- Turns a hollow lifting screw and passes its thrust into a bearing. One per machine, 200 a year.
- Datum: upper face of the bearing's inner ring, on the vertical axis.
- Bearing: bore 160 mm, inner ring 227 mm across, with twelve M10 threads on a 184 mm circle. Its outer ring, 295 mm across and level with the datum, stands still.
- The screw's flange, 156 mm across, sits 25 mm above the datum. It has six M8 threads on a 136 mm circle, open downward, and a 90 mm spigot 8 mm long.
- A fixed tube, 76 mm across, passes up the middle.
- Drive: a pinion of module 2.5 with 39 teeth, 22 mm face, axis 195 mm away. The screw must turn at a third of its speed.
- Thrust 15 kN, peak 30; torque about 53 N m, peak 106. Grease, indoors.

A third of the pinion's speed means 117 teeth, and 2.5 x (117 + 39) / 2 gives the 195 mm centres. At peak the tooth force is 106 / 0.146 = 725 N, which is light for a 22 mm face. Quenched and tempered 42CrMo4 carries it without case hardening, so no large ring has to be ground after distortion.

The blank is turned from a ring, then hobbed. A 5 mm pilot centres it in the bearing's bore, and a 90 mm bore centres the screw and clears the tube.

The screw's threads open downward, so its six screws go in from below, with their heads sunk. The twelve M10 screws go down into the bearing from above, also sunk.

The toothed rim overhangs the outer ring that stands still. Its underside therefore starts 3 mm above the datum, while the 212 mm boss sits on the inner ring.

The model, in build123d:

```python
"""Screw gear."""

import math
from build123d import *

MODULE = 2.5
GEAR_TEETH = 117
BACKLASH = 0.1
GEAR_H = 25
GEAR_FACE = 22
GEAR_BOSS = 212
GEAR_PILOT_H = 5
RING_BORE = 160
RING_INNER_R = 92
SCREW_SPIGOT = 90
SCREW_BOLT_R = 68
CLEAR = {3: 3.4, 4: 4.5, 5: 5.5, 6: 6.6, 8: 9, 10: 11, 12: 12.5}  # clearance holes
LEAD_IN = 0.5
UP, DOWN = (0, 0, 1), (0, 0, -1)


def circle_of(r, count, start=0):
    return [(r * math.cos(math.radians(start + 360 * k / count)), r * math.sin(math.radians(start + 360 * k / count))) for k in range(count)]


def level(points, z):
    return [(x, y, z) for x, y in points]


def at(x, y, z, way=UP, across=None):
    """A place whose z points along way and whose x points along across."""
    return Location(Plane((x, y, z), across or ((0, 1, 0) if abs(way[0]) > 0.99 else (1, 0, 0)), way))


INNER_RING_SCREWS = circle_of(RING_INNER_R, 12, 15)
SCREW_SCREWS = circle_of(SCREW_BOLT_R, 6)


def half_section(*points):
    """Half section of a turned piece: (radius, z) or (radius, z, chamfer), anticlockwise."""
    with BuildSketch(Plane.XZ) as section:
        Polygon(*[p[:2] for p in points], align=None)
        for r, z, size in (p for p in points if len(p) == 3):
            chamfer(section.vertices().sort_by_distance((r, z))[0], size)
    return section.sketch


def toothed(teeth):
    """Involute spur teeth of 20 degrees, one centred on x."""
    pitch, pressure = MODULE * teeth / 2, math.radians(20)
    tip, root, base, blend = pitch + MODULE, pitch - 1.25 * MODULE, pitch * math.cos(pressure), 0.2 * MODULE
    involute = lambda angle: math.tan(angle) - angle
    half = lambda r: (math.pi * MODULE / 4 - BACKLASH / 2) / pitch + involute(pressure) - involute(math.acos(base / r))
    spot = lambda r, angle: (r * math.cos(angle), r * math.sin(angle))
    low, step = root + blend, 2 * math.pi / teeth
    foot = half(low) + 0.9 * blend / root
    with BuildLine() as tooth:
        for way in (-1, 1):
            ThreePointArc(*[spot(r, way * half(r)) for r in (low, pitch, tip)])
            Line(spot(low, way * half(low)), spot(root, way * foot))
        Line(spot(tip, -half(tip)), spot(tip, half(tip)))
        Line(spot(root, foot), spot(root, step - foot))
    return Face(Wire([edge.rotate(Axis.Z, 360 * k / teeth) for k in range(teeth) for edge in tooth.edges()]))


def ring_gear(*top):
    """A large gear that sits on a bearing's inner ring, whose face is z = 0; top: its section from the bore's lower edge round to the upper face."""
    pilot = RING_BORE / 2 - 0.015
    with BuildPart() as part:
        revolve(half_section(top[0], (pilot, -GEAR_PILOT_H, 1), (pilot, 0), (GEAR_BOSS / 2, 0), (GEAR_BOSS / 2, GEAR_H), *top[:0:-1]), Axis.Z)
        with BuildSketch(Plane.XY.offset(GEAR_H)):
            add(toothed(GEAR_TEETH))
            Circle(GEAR_BOSS / 2, mode=Mode.SUBTRACT)
        extrude(amount=GEAR_FACE, dir=DOWN)
        with Locations(*level(INNER_RING_SCREWS, GEAR_H)):
            CounterBoreHole(CLEAR[10] / 2, 9, 11, GEAR_H)
    return part.part


with BuildPart() as part:
    add(ring_gear((SCREW_SPIGOT / 2, -GEAR_PILOT_H, LEAD_IN), (SCREW_SPIGOT / 2, GEAR_H, LEAD_IN)))
    with Locations(*[at(x, y, -GEAR_PILOT_H, DOWN) for x, y in SCREW_SCREWS]):
        CounterBoreHole(CLEAR[8] / 2, 7.5, 10)

result = part.part
```
